When a drone drops its capsule, a steel hook slides out from under the capsule's lug while the full weight still hangs on it. We want that contact to roll, so a small servo can manage it.

The roller turns on a fixed stainless axle, 8 mm across, between two ears 9 mm apart. The hook is 7 mm thick, and its bearing surface passes 6 mm below the axle's centre. The steady load is 405 N, or 810 N in a 2 g jolt. It rolls only about a fifth of a turn at each drop, often after weeks of standing, with powder and damp around. Nobody will oil it. Yearly need: 400.

Slow, rare movement under load without oil suits a plain bearing, not a needle roller that powder would jam. Phosphor bronze runs on stainless steel without seizing easily, and the piece is a simple turned ring.

The outside is 12 mm, set by the hook's surface 6 mm below the axle. The bore is 8.1 mm, which gives 0.1 mm of play on the axle and a wall of almost 2 mm. At 8.4 mm long it covers the whole 7 mm hook and keeps 0.6 mm of end play between the ears, so fine powder doesn't wedge it at once.

In a 2 g jolt the pressure on the axle is 810 / (8 × 8.4) = 12 MPa, which is low for this bronze.

CAD program (FreeCAD, mm):

```python
"""Lug sleeve."""

import FreeCAD as App
import Part
from FreeCAD import Vector

ROLLER_D = 12
ROLLER_BORE = 8.1
ROLLER_L = 8.4

length = ROLLER_L
d = ROLLER_D
bore = ROLLER_BORE

axis = Vector(1, 0, 0)
outside = Part.makeCylinder(d / 2, length, Vector(0, 0, 0), axis)
inside = Part.makeCylinder(bore / 2, length, Vector(0, 0, 0), axis)

result = outside.cut(inside)
Part.show(result)
```
